The engine of a 1:5 buggy helps to stiffen the chassis, and this piece joins the back of its crankcase to the gearbox. The datum is the M5 thread in the crankcase's flat rear boss, which points straight back. The gearbox's M5 thread lies 39 mm behind and 11.5 mm above it and runs across the car, in a side face 5.5 mm to the right of the datum. Hard landings push and pull the joint with about 0.55 kN along the car. During assembly the engine has to shift by half a millimetre along the car while the gears are set, and only then are the screws tightened. It gets warm and oily there. 600 a year.

The two screws stand square to each other, so the tie is an L: a foot flat on the engine's boss and a bar that runs back along the gearbox's side. Both are 11 mm wide, which puts the foot's hole exactly over the thread while the bar lies on the gearbox.

The bar is 11 mm high. The load acts 11.5 mm below its middle, so it bends with 0.55 x 11.5 = 6.3 N m. With the direct pull that makes about 33 MPa, little for 6061-T6. The foot is 10 mm thick, and the bar starts 6 mm above its screw, so an M5 cap head clears the corner.

The gearbox hole is 6.2 mm for an M5 screw, which gives the engine its 0.6 mm of shift. The piece is milled from flat bar, mostly from one side, and anodised.

The part in FreeCAD (millimetres):

```python
"""Engine tie. x runs rearward, y to the car's right and z up; the mouth of the crankcase's thread, the brief's datum, lies at (484, 0, 141.5)."""

import FreeCAD as App
import Part
from FreeCAD import Vector

X = Vector(1, 0, 0)
Y = Vector(0, 1, 0)
CLEARANCE = {3: 3.4, 4: 4.5, 5: 5.5, 6: 6.6}
FLOAT = {4: 5.2, 5: 6.2}  # wider holes, in which the engine can shift while the gears are set


def rounded(shape, corners, radius):
    """Rounds the edges that run along y through these corners (x, z)."""
    points = [Vector(a, 0, b) for a, b in corners]
    edges = [e for e in shape.Edges if any((e.CenterOfMass - p).Length < 1e-3 for p in points)]
    return shape.makeFillet(radius, edges)


CRANK = (452, 128)
TIE_SCREW = (523, 153)
TIE_FROM, TIE_FOOT, TIE_BAR_T, TIE_FOOT_Z = CRANK[0] + 32, 10, 11, 141.5

(x, z), knee, low = TIE_SCREW, TIE_FROM + TIE_FOOT, TIE_FOOT_Z - 5.5
outline = [(TIE_FROM, low), (knee, low), (knee, z - 5.5), (x + 6, z - 5.5), (x + 6, z + 5.5), (TIE_FROM, z + 5.5)]
points = [Vector(a, -TIE_BAR_T / 2, b) for a, b in outline]
tie = Part.Face(Part.makePolygon(points + points[:1])).extrude(Y * TIE_BAR_T)
tie = rounded(tie, [(knee, z - 5.5)], 1.6)
tie = rounded(tie, [(x + 6, z - 5.5), (x + 6, z + 5.5)], 5)
tie = tie.cut(Part.makeCylinder(CLEARANCE[5] / 2, TIE_FOOT, Vector(TIE_FROM, 0, TIE_FOOT_Z), X))
tie = tie.cut(Part.makeCylinder(FLOAT[5] / 2, TIE_BAR_T, Vector(x, -TIE_BAR_T / 2, z), Y))

result = tie
Part.show(result)
```
